At the top of each of a robot's two handle poles, this piece guides a sliding 15 mm inner tube and locks it by hand at any height. The pole is 20 mm tube with an 18 mm bore and, 13 mm below its top, two 4.3 mm holes 45° either side of the front; a plug on the inner tube's foot must be stopped 45 mm below the pole's top, and the grip must come to rest 15 mm above it. A cord clip needs a seat 19.5 mm behind the axis and 10 mm down, for a 2.9 mm tapping screw. Per pole, expect 10 N down from a hand, 23 N up when the robot is carried, and an 8.5 N pull 334 mm above the pole's top; 100 a year.

Guide, clamp and end stop fit into one PA12 powder print, made with its bore upright and dyed black.

A sleeve 17.6 mm across hangs 45 mm into the pole. Its 15.3 mm bore guides the tube, and its lower end stops the plug. The head is 15 mm high, where the grip lands.

Two slit bands do separate jobs. The upper, 10 mm high, closes on the tube with a hand-turned nut on an M4 bolt. The lower, 14 mm high, is bolted round the pole and stays shut. Relief slots free each band from the rest, so closing one does not disturb the other.

Two 4 mm catches, 0.7 high, sit in the pole's holes. When the robot is carried they see 23 / (2 × 4 × 0.7) = 4 MPa. The bolt ears are 20 mm wide and run into the bands with R4, where they bend most. A boss behind has a 2.3 mm pilot for the cord clip.

CAD program (build123d, mm):

```python
"""Clamp collar. Caps the pole at z = 0 and guides the inner tube in its sleeve.

The upper slit band grips the tube. The lower one is bolted round the pole, which locks its two catches in the pole's holes."""

from build123d import *

SIDES = (1, -1)
DOWN = (0, 0, -1)
AFT = (0, 1, 0)
UNDER_TOP = (Align.CENTER, Align.CENTER, Align.MAX)
M4_CLEAR = 4.5
TAPPING_PILOT = 2.3
M4_FLATS = 7
LEAD_IN = 0.5
SLIP = 0.3
POLE_D = 20
POLE_WALL = 1
TUBE_D = 15
SLEEVE_L, SLEEVE_PLAY, CLAMP_D, CLAMP_SKIRT, CLAMP_H, CLAMP_EAR, CLAMP_SLIT, CLAMP_EARS_W = 45, 0.4, 26, 20, 15, 14, 3.5, 20
TUBE_BAND_H, CLAMP_ROOT_R = 10, 4
BAND_H, BAND_RELIEF, BAND_ROOT_Y, CATCH_D, CATCH_H, CATCH_ANGLE = 14, 1.5, 8, 4, 0.7, 45
SLIDE_PLAY = 0.3
CORD_BOSS_D = 9
CORD_BOSS_Y = 19.5
CORD_PILOT = 8
COLLAR_CLIP_DROP = 10


def aim(point, way):
    """A place whose +Z points along way."""
    return Plane(origin=point, z_dir=way).location


def flank(side, x, y, z):
    """A place on one side of the robot, with +Z outward and +Y up."""
    return Plane(origin=(side * x, y, z), x_dir=(0, side, 0), z_dir=(side, 0, 0)).location


def facing(x, y, z):
    """A place with +Z toward the nose and +Y up."""
    return Plane.XZ.location * Pos(x, z, -y)


def backward(x, y, z):
    """A place with +Z toward the tail and +Y up."""
    return Plane(origin=(x, y, z), x_dir=(-1, 0, 0), z_dir=AFT).location


def outline(*corners):
    """A face through corners (x, y) or (x, y, radius)."""
    face = Face(Wire.make_polygon([(c[0], c[1], 0) for c in corners]))
    for x, y, radius in (c for c in corners if len(c) == 3):
        face = face.fillet_2d(radius, [face.vertices().sort_by_distance((x, y, 0))[0]])
    return face if face.normal_at().Z > 0 else -face


def turned(*corners):
    """A solid of revolution about Z through corners (r, z) or (r, z, radius)."""
    return Solid.revolve(Plane.XZ * outline(*corners), 360, Axis.Z)


def bore(d, depth):
    """A cutter for a hole from z = 0 downward, with its lead-in."""
    return turned((0, 0), (d / 2 + LEAD_IN, 0), (d / 2, -LEAD_IN), (d / 2, -depth), (0, -depth))


def cord_boss(z):
    """Where a P-clip bears, behind a pole."""
    return backward(0, CORD_BOSS_Y, z)


BAND_Z = BAND_H / 2 - CLAMP_SKIRT
CATCHES = [Rot(0, 0, side * CATCH_ANGLE) * facing(0, -POLE_D / 2, BAND_Z) for side in SIDES]  # from the pole's top
CLAMP_BOLT_Z = CLAMP_H - TUBE_BAND_H / 2

hole, sleeve, skirt, r = (TUBE_D + SLIDE_PLAY) / 2, (POLE_D - SLEEVE_PLAY) / 2 - POLE_WALL, (POLE_D + SLEEVE_PLAY) / 2, CLAMP_D / 2
tip, upper, lower = -CLAMP_EAR - 5, CLAMP_H - TUBE_BAND_H, BAND_H - CLAMP_SKIRT
ears = Plane.YZ * outline((CLAMP_D, -CLAMP_SKIRT), (CLAMP_D, CLAMP_H), (tip, CLAMP_H, 4), (tip, upper, 4), (-r, upper), (-r, lower), (tip, lower, 4), (tip, -CLAMP_SKIRT, 4))
guide = turned((0, -SLEEVE_L), (sleeve - 0.3, -SLEEVE_L), (sleeve, 0.3 - SLEEVE_L), (sleeve, 0), (0, 0))
tube_bore = turned((0, -SLEEVE_L), (hole + 0.3, -SLEEVE_L), (hole, 0.3 - SLEEVE_L), (hole, CLAMP_H - LEAD_IN), (hole + LEAD_IN, CLAMP_H), (0, CLAMP_H))
pole_bore = aim((0, 0, -CLAMP_SKIRT), DOWN) * bore(2 * skirt, CLAMP_SKIRT)
with BuildPart() as catch:
    with Locations((0, 0, 1)):
        Cylinder(CATCH_D / 2, 1 + CATCH_H, align=UNDER_TOP)
    split(bisect_by=Plane(origin=(0, 0, -CATCH_H), z_dir=(0, 1, 2)))  # ramp for the pole's rim
with BuildPart() as slits:
    with Locations((0, 0, -CLAMP_SKIRT)):
        Box(CLAMP_SLIT, CLAMP_D * 2, BAND_H, align=(Align.CENTER, Align.MAX, Align.MIN))
    with BuildSketch(Plane.YZ):
        with Locations((BAND_ROOT_Y, lower)):
            SlotOverall(2 * CLAMP_D, BAND_RELIEF, align=(Align.MAX, Align.MIN))
    extrude(amount=CLAMP_D, both=True)
    Cylinder(POLE_D / 2, CLAMP_SKIRT, align=UNDER_TOP, mode=Mode.SUBTRACT)
    with Locations((0, 0, upper)):
        Box(CLAMP_SLIT, CLAMP_D * 2, CLAMP_H, align=(Align.CENTER, Align.MAX, Align.MIN))
    with BuildSketch(Plane.YZ):
        with Locations((BAND_ROOT_Y, upper)):
            SlotOverall(2 * CLAMP_D, BAND_RELIEF, align=(Align.MAX, Align.MAX))
    extrude(amount=CLAMP_D, both=True)
with BuildPart() as collar:
    with BuildSketch(Plane.XY.offset(-CLAMP_SKIRT)) as plan:
        Circle(r)
        Rectangle(CLAMP_EARS_W, CLAMP_D, align=(Align.CENTER, Align.MAX))
        fillet(plan.vertices().group_by(Axis.Y)[1], CLAMP_ROOT_R)
    extrude(amount=CLAMP_SKIRT + CLAMP_H)
    chamfer(collar.edges().filter_by(Plane.XY), 0.3)
    extrude(ears, CLAMP_D, both=True, mode=Mode.INTERSECT)
    add(pole_bore, mode=Mode.SUBTRACT)
    add(guide)
    add(tube_bore, mode=Mode.SUBTRACT)
    add(slits.part, mode=Mode.SUBTRACT)
    with Locations(*CATCHES):
        add(catch.part)
    with Locations(*[flank(1, 0, -CLAMP_EAR, z) for z in (CLAMP_BOLT_Z, BAND_Z)]):
        Cylinder(M4_CLEAR / 2, CLAMP_D, mode=Mode.SUBTRACT)
    with BuildSketch(Plane.YZ.offset(2 - CLAMP_EARS_W / 2)):
        with Locations((-CLAMP_EAR, CLAMP_BOLT_Z), (-CLAMP_EAR, BAND_Z)):
            RegularPolygon((M4_FLATS + SLIP) / 2, 6, major_radius=False, rotation=30)  # pockets for an M4 hexagon head and an M4 locknut
    extrude(amount=-3, mode=Mode.SUBTRACT)
    with Locations(cord_boss(-COLLAR_CLIP_DROP)):
        Cylinder(CORD_BOSS_D / 2, CORD_PILOT + 0.5, align=UNDER_TOP)
        Cylinder(TAPPING_PILOT / 2, CORD_PILOT, align=UNDER_TOP, mode=Mode.SUBTRACT)

result = collar.part
```
